- Fixed half of the folding joint between a drone's arm and its frame; 1,200 a year, one shape for all four corners.
- Datum: centre of the pad on the frame's wall, x along the arm.
- The wall faces 1° downward; the arm must rise 2°.
- Wall fixings: four M5 at ±12 across and ±15 up; a 3 mm dowel at -15 across and a 3 mm diamond pin at +15, both 3 up.
- Pivot and lock turn on 6 mm shoulder screws with 50 mm shoulders, upright, at x = 28 and 32 to either side.
- The arm's tongue is 27.8 high over its bushes, the lock link 27. Either side may carry either one.
- The arm's end face closes at x = 28. It folds by up to 116°.
- A 10 mm cable sleeve passes through the middle, in a 22 mm rubber grommet pressed into the root, and bends over the front edge when folded.
- Loads: 147 N up at x = 543; about 2 kN pull at each shoulder screw. Outdoors, wet.

The root turns a drafted wall into a true hinge, so its back is cut 3° off square: 1° for the wall and 2° for the arm's rise.

At full thrust the wall joint sees 147 × 0.543 = 80 N m. The lower two M5 screws work 40 mm from the upper edge, which gives about 1 kN each.

I mill it from 6061-T6 and anodise it. A casting would still need its split face cut and its pin holes reamed. Both pin holes are reamed in the first set-up, which keeps them parallel. Each runs through two lugs 11 mm high, so 2 kN bears with 2,000 / (2 × 11 × 6) = 15 MPa.

The 28 mm fork leaves 0.2 mm over the bushes. The lugs are mirror images, so one piece serves left and right. A 35 × 42 mm pocket gives room for screw heads and cable and leaves a rim as the closing face. Its mouth is chamfered for the sleeve.

CAD program (build123d, mm):

```python
"""Hinge root."""

from math import asin, atan2, cos, degrees, hypot, radians, sin, tan
from build123d import *

DIHEDRAL = 2
HINGE_W, HINGE_H, SPLIT = 46, 50, 28
PIN_Y, PIN_D, LUG_R, LUG_BEVEL, LUG_WEB, LUG_BLEND = 32, 6, 8, 5, 18, 8.5
FORK = 28
FORK_FLOOR = 20.5
FORK_R = 5.5
ROOT_BACK, ROOT_POCKET, ROOT_POCKET_R, ROOT_SCREWS, LEAD_WAY = 7, (35, 42), 5.5, (24, 30), 22
LEAD_IN = 0.5
ROOT_DOWELS = [(-15, 3), (15, 3)]
DOWEL_D = 3
DRAFT = 1
WEDGE = DRAFT + DIHEDRAL
CLEAR = {3: 3.4, 4: 4.5, 5: 5.5}
X = Vector(1, 0, 0)
Z = Vector(0, 0, 1)
CUT = Mode.SUBTRACT
SIDES = (-1, 1)


def slope(angle):
    return tan(radians(angle))


def polar(r, angle):
    return r * cos(radians(angle)), r * sin(radians(angle))


def corners(w, h, x=0, y=0):
    return [(x - w / 2, y - h / 2), (x + w / 2, y - h / 2), (x + w / 2, y + h / 2), (x - w / 2, y + h / 2)]


def grown(points, by):
    """An anticlockwise polygon with its sides moved outward, all alike or each by its own amount."""
    by = by if isinstance(by, list) else [by] * len(points)
    lines = []
    for (x0, y0), (x1, y1), move in zip(points, points[1:] + points[:1], by):
        length = hypot(x1 - x0, y1 - y0)
        a, b = (y1 - y0) / length, (x0 - x1) / length
        lines.append((a, b, a * x0 + b * y0 + move))
    return [((c * e - f * b) / (a * e - d * b), (a * f - d * c) / (a * e - d * b)) for (a, b, c), (d, e, f) in zip(lines[-1:] + lines[:-1], lines)]


def outline(points, r=0, plane=Plane.XY):
    """A polygon with rounded corners, as a sketch on a plane."""
    if sum(a[0] * b[1] - b[0] * a[1] for a, b in zip(points, points[1:] + points[:1])) < 0:
        points = points[::-1]
    with BuildSketch(plane) as sketch:
        Polygon(*points, align=None)
        if r:
            fillet(sketch.vertices(), r)
    return sketch.sketch


def prism(points, z0, z1, r=0, draft=0, mode=Mode.ADD, plane=Plane.XY):
    """Extrudes a polygon from z0 to z1; with draft it narrows on the way."""
    first = outline(points, r, plane.offset(z0))
    if not draft:
        return extrude(first, abs(z1 - z0), dir=plane.z_dir * (1 if z1 > z0 else -1), mode=mode)
    return loft([first, outline(grown(points, -abs(z1 - z0) * slope(draft)), r, plane.offset(z1))], ruled=True, mode=mode)


def boss(at, way, d, length, draft=0, mode=Mode.ADD):
    """A cylinder from a point, or from each of a list of points, along a direction; with draft it narrows on the way."""
    base = (Align.CENTER, Align.CENTER, Align.MIN)
    with Locations(*[Plane(point, z_dir=way) for point in (at if isinstance(at, list) else [at])]):
        if draft:
            Cone(d / 2, d / 2 - length * slope(draft), length, align=base, mode=mode)
        else:
            Cylinder(d / 2, length, align=base, mode=mode)


def hole(at, way, d, depth, draft=0):
    boss(at, way, d, depth, draft, CUT)


def lead_in(at, way, d):
    """Chamfers the mouth of a bore."""
    boss(at, way, d + 2 * LEAD_IN, LEAD_IN + 0.2, 45, CUT)


def lug_plan(way):
    """The root's two lugs (way -1) or the arm's tongue (way 1), seen from above; the webs run to that side of the split."""
    foot = (way * LUG_WEB, HINGE_W / 2 - PIN_Y)
    touch = degrees(atan2(foot[1], foot[0])) + way * (90 - degrees(asin(LUG_R / hypot(*foot))))
    tip, inner, far = -way * LUG_R, -LUG_R, way * (LUG_WEB + 7)
    with BuildSketch() as half:
        with BuildLine():
            RadiusArc((tip, 0), polar(LUG_R, touch), way * LUG_R)
            Polyline(polar(LUG_R, touch), foot, (far, foot[1]), (far, -PIN_Y), (0, -PIN_Y), (0, inner), (tip + way * LUG_BEVEL, inner), (tip, inner + LUG_BEVEL), (tip, 0))
        make_face()
        fillet(half.vertices().sort_by_distance((*foot, 0))[0], LUG_BLEND)
    with BuildSketch() as lugs:
        with Locations((SPLIT, PIN_Y)):
            add(half.sketch)
        if way < 0:
            mirror(about=Plane.XZ)
    return lugs.sketch


def pin_hole(y, d, height):
    hole((SPLIT, y, height / 2), -Z, d, height)  # H7
    for face in SIDES:
        lead_in((SPLIT, y, face * height / 2), Z * -face, d)


with BuildPart() as root:
    prism(corners(HINGE_W, HINGE_H), -2, SPLIT, plane=Plane.YZ)
    extrude(lug_plan(-1), HINGE_H / 2, both=True)
    split(bisect_by=Plane((0, 0, 0), z_dir=(1, 0, -slope(WEDGE))), keep=Keep.TOP)
    for side in SIDES:
        prism(corners(40, FORK, side * (FORK_FLOOR + 20)), -2, SPLIT + LUG_R, FORK_R, mode=CUT, plane=Plane.YZ)
    prism(corners(*ROOT_POCKET), ROOT_BACK, SPLIT, ROOT_POCKET_R, mode=CUT, plane=Plane.YZ)
    rim = [outline(grown(corners(*ROOT_POCKET), by), ROOT_POCKET_R + by, Plane.YZ.offset(SPLIT - 2 * LEAD_IN + by)) for by in (0, 2 * LEAD_IN)]
    loft(rim, ruled=True, mode=CUT)  # the loom lies over this edge when the arm is folded
    hole((ROOT_BACK, 0, 0), -X, LEAD_WAY, 10)
    for y, z in corners(*ROOT_SCREWS):
        hole((ROOT_BACK, y, z), -X, CLEAR[5], 10)
    hole([(ROOT_BACK, y, z) for y, z in ROOT_DOWELS], -X, DOWEL_D, 10)  # H7
    for side in SIDES:
        pin_hole(side * PIN_Y, PIN_D, HINGE_H)

result = root.part
```
